This bar carries the two arms of a surgical rib spreader. One arm is fixed to its end; the other is driven along it by a hand crank. Lengths count from the fixed arm's inner face, heights from the bar's centreline.

- Fixed arm: hardened slot 20 x 6 mm, 19 mm deep, corners R0.5. It may not rock.
- Two M4 screws cross the slot 6 and 13 mm deep, 5.5 mm toward the blades and 5.5 mm away from them.
- Moving arm: hardened passage 20 x 6 mm, 66 mm long. It slides freely, and comes off the far end for cleaning.
- Crank: axis 9.1 mm from the centreline, on the side away from the blades. It has two pins, 8.8 mm between centres, each 3.2 mm along the line that joins them and 4 mm across it. A half turn moves the arm 8 mm.
- Crank axis travels from 72 to 271 mm.
- Load: 470 N at each blade, 117 mm from the centreline and 13 mm to the side of the bar's mid-plane.
- Steam at 134 °C.
- The finishing tumbler takes 300 mm.
- 1,000 a year.

The blades put about 55 Nm on the bar, and hard steel slides on it, so it is 420 stainless at 48 HRC. It is laser-cut from plate, milled, hardened and ground.

The sliding length is 19.85 x 5.85 mm, which leaves 0.15 mm of play. The seat is 20.03 mm high, a press fit that takes the moment. Its flats are 5.98 mm and slip in, which spares the slot's corners. A tapered 1 mm lead starts it. The screw holes are 4.3 mm.

The gaps repeat every 8 mm. At 4.3 mm wide they pass a pin's 4 mm side. The pins reach 6.8 mm past the tooth tips, so the gaps are 7 mm deep. That leaves a 12.85 mm web at about 330 MPa. The load also lies 13 mm to the side, which bends the bar across its 5.85 mm and adds about 80 MPa. That makes about 410 MPa, before the rise at the R1.5 roots; the steel yields at about 1,300 MPa. The tips are rounded to R1 to let the free pin by.

The bar uses the full 300 mm. Its free end has 0.8 mm lead-ins for the returning arm.

CAD program (CadQuery, mm):

```python
"""Rack: along X from the fixed arm's inner face, blades toward +Z.

Z = 0 is on the tooth tips; the bar's centreline is at Z = RACK_H / 2.
"""

import cadquery as cq

PASSAGE_T, PASSAGE_H, SLIDE_PLAY = 6, 20, 0.15  # the play comes off the rack
RACK_L, RACK_T, RACK_H = 300, PASSAGE_T - SLIDE_PLAY, PASSAGE_H - SLIDE_PLAY
RACK_CHAMFER, RACK_END_R = 0.4, 2
LEAD_IN = 0.8  # on the free end and in both mouths of the moving arm's passage
SEAT_TIGHT, SEAT_LEAD, SEAT_ANGLE = 0.03, 1, 30  # the plain end is pressed into the fixed arm, whose slot takes the moment
SEAT_PLAY = 0.02  # the seat is tight on its height only: its flats slip in, which spares the slot's corners
SEAT_T, SEAT_H = PASSAGE_T - SEAT_PLAY, PASSAGE_H + SEAT_TIGHT
PITCH, GAPS, FIRST_GAP = 8, 31, 35.5  # the first gap counts from the fixed arm's inner face
GAP_W, GAP_DEPTH, ROOT_R, TIP_R = 4.3, 7, 1.5, 1
ARM_W = 19
RACK_END = RACK_L - ARM_W
SCREW_HOLE = 4.3
STAGGER_X = 3.5
STAGGER_Z = 5.5
SCREWS = [(-ARM_W / 2 + k * STAGGER_X, RACK_H / 2 + k * STAGGER_Z) for k in (1, -1)]

bar = (
    cq.Workplane("XY")
    .box(RACK_END, RACK_T, RACK_H, centered=(False, True, False))
    .edges("|X")
    .chamfer(RACK_CHAMFER)
)

gaps = (
    cq.Workplane("XZ")
    .pushPoints([(FIRST_GAP + k * PITCH, 0) for k in range(GAPS)])
    .rect(GAP_W, 2 * GAP_DEPTH)
    .extrude(PASSAGE_T, both=True)
    .edges("|Y")
    .fillet(ROOT_R)
)
side = (
    cq.Workplane("XZ")
    .rect(RACK_END, RACK_H, centered=False)
    .extrude(RACK_T, both=True)
    .cut(gaps)
    .edges("|Y and <Z and (not <X)")
    .fillet(TIP_R)
    .edges("|Y and >Z and >X")
    .fillet(RACK_END_R)
)

plan = (
    cq.Workplane("XY")
    .box(RACK_END, RACK_T, RACK_H, centered=(False, True, False))
    .edges("|Z and >X")
    .chamfer(LEAD_IN)
)

seat_profile = (
    cq.Sketch()
    .rect(SEAT_T, SEAT_H)
    .vertices()
    .chamfer(RACK_CHAMFER + SLIDE_PLAY + (SEAT_TIGHT - SEAT_PLAY) / 2)
)
seat = (
    cq.Workplane("YZ", origin=(0, 0, RACK_H / 2))
    .placeSketch(seat_profile)
    .extrude(SEAT_LEAD - ARM_W)
    .faces("<X")
    .workplane()
    .placeSketch(seat_profile)
    .extrude(SEAT_LEAD, taper=SEAT_ANGLE)
)

screw_holes = (
    cq.Workplane("XZ")
    .pushPoints(SCREWS)
    .circle(SCREW_HOLE / 2)
    .extrude(PASSAGE_T, both=True)
)

result = (
    bar.intersect(side)  # tumbling also breaks the teeth's side edges
    .intersect(plan)
    .union(seat)
    .cut(screw_holes)
)
```
